An operator slowly loads a spring, which then throws a switch at its own speed. This crank must stay still during loading and pass on only the throw. Angles run anticlockwise from its drive pin, about the spindle.

- It turns on a bronze bush, 25.05 mm outside, pressed into it.
- Drive pin: 12 mm, pressed in at 89 mm radius.
- The spring's 12 mm pin circles at 30 mm radius. From 103° it runs idle for 120° clockwise, then pushes the crank through 60°. The return is the reverse.
- A fixed polyurethane cushion, 36 mm across and bored 11.5 mm, is pressed on a 12 mm post at 54 mm radius. It lies at -119° before the throw and -59° after, and stops the crank both ways.
- The spring gives up to 38 N m. It passes dead centre after 90° of its pin's run, so the pin strikes the crank 30° later, with up to 8.5 J. About 15 J is left at each stop (estimate).
- Axial room: 8.6 mm.
- Each drive has two, one turned over. 3,600 a year.

Lost motion is the whole job, and a curved slot gives it without any extra part. The slot is 12.2 mm wide on a 30 mm radius, and its ends let the spring's pin run 120° before it pushes.

A second recess, on a 54 mm radius, lies opposite. Its rounded ends, 36.1 mm wide, lead into two ears, which meet the cushion after 60° either way. The stop thus acts on the crank itself; the moving switch beyond it is still braked through the drive pin.

Pressed on its post, the cushion swells to about 36.2 mm. In a recess 36.1 mm wide all along, it would rub on the floor all through the throw. Between the rounded ends the floor therefore lies 0.5 mm deeper, at 35.45 instead of 35.95 mm radius, which leaves the cushion about 0.45 mm clear.

The crank is 6.35 mm steel plate, which fits the 8.6 mm room. At the slot's end, 38 N m / 0.03 m = 1.3 kN bears on 12 × 6.35 mm, or 17 MPa. That is the steady push only. The pin first strikes there with up to 8.5 J: if the parts give 1 mm, the peak is 2 × 8.5 J / 0.001 m = 17 kN, or 220 MPa, and with less give it is higher. The true give is not known, so an endurance run must show whether the slot's ends get hammered out. The narrowest web between slot and recess is 13 mm.

Laser cutting makes slot, recess and outline together. Only the 25 mm bush seat and the drive pin's hole, 0.02 mm under size, are reamed, since both are press fits. Being flat, the crank also works turned over.

CAD program (CadQuery, mm):

```python
"""Loose crank. Its two ears take the stop ring between them, with one step of play."""

import math
import cadquery as cq

CRANK = 6.35
TIGHT, BUSH_D = 0.02, 25  # holes for dowels are reamed so far under size; seat of the bronze bushes
SPINDLE_U, SPINDLE_V = 100, 115
STEP = 60  # degrees between closed, open and earthed
SPINDLE_ANGLE = math.degrees(math.atan2(SPINDLE_V, SPINDLE_U))
THROW_R, THROW_LEAD = 89, 36  # the drive pin's radius; before the throw it stands so many degrees off the line from the spindle to the switch's shaft
SWING = 180
ARM_R = 30
ARM_ANGLE = 270
PIN_D = 12
STOP_R = 54
STOP_ANGLE = 48
STOP_RING = (36, 11.5, 16)
FLOOR_DROP, RELIEF_W = 0.5, 12  # the ring swells on its post, so its recess is so much deeper between the rounded ends; width of the cut that does it


def polar(r, angle, about=(0, 0)):
    return (about[0] + r * math.cos(math.radians(angle)), about[1] + r * math.sin(math.radians(angle)))


def heading(a, b):
    return math.degrees(math.atan2(b[1] - a[1], b[0] - a[0]))


def lever(*eyes):
    """Outline drawn taut round circles (centre, radius), listed anticlockwise."""
    normals = [heading(a, b) - math.degrees(math.acos((ra - rb) / math.dist(a, b))) for (a, ra), (b, rb) in zip(eyes, eyes[1:] + eyes[:1])]
    shape = cq.Workplane("XY")
    for k, (centre, r) in enumerate(eyes):
        come, go = normals[k - 1], normals[k]
        start = polar(r, come, centre)
        shape = shape.lineTo(*start) if k else shape.moveTo(*start)
        shape = shape.threePointArc(polar(r, come + (go - come) % 360 / 2, centre), polar(r, go, centre))
    return shape.close()


def arc_slot(r, start, sweep, width):
    end, middle = start + sweep, start + sweep / 2
    inner, outer = r - width / 2, r + width / 2
    ahead = math.copysign(90, sweep)
    return (
        cq.Workplane("XY")
        .moveTo(*polar(outer, start))
        .threePointArc(polar(outer, middle), polar(outer, end))
        .threePointArc(polar(width / 2, end + ahead, polar(r, end)), polar(inner, end))
        .threePointArc(polar(inner, middle), polar(inner, start))
        .threePointArc(polar(width / 2, start - ahead, polar(r, start)), polar(outer, start))
        .close()
    )


LOOSE_OPEN = 180 - SPINDLE_ANGLE + THROW_LEAD

ring = STOP_ANGLE - LOOSE_OPEN
floor = STOP_R - (STOP_RING[0] + 0.1) / 2 - FLOOR_DROP
crank = (
    lever(((0, 0), 43), (polar(STOP_R + 1, ring - 28), 9), (polar(STOP_R + 1, ring + STEP + 28), 9), ((THROW_R, 0), 13))
    .extrude(CRANK)
    .cut(arc_slot(STOP_R, ring, STEP, STOP_RING[0] + 0.1).extrude(CRANK))
    .cut(arc_slot(floor + RELIEF_W / 2, ring, STEP, RELIEF_W).extrude(CRANK))
    .cut(arc_slot(ARM_R, ARM_ANGLE - LOOSE_OPEN, STEP - SWING, PIN_D + 0.2).extrude(CRANK))
    .faces(">Z")
    .workplane(origin=(0, 0, 0))
    .hole(BUSH_D)
    .pushPoints([(THROW_R, 0)])
    .hole(PIN_D - TIGHT)
)

result = crank
```
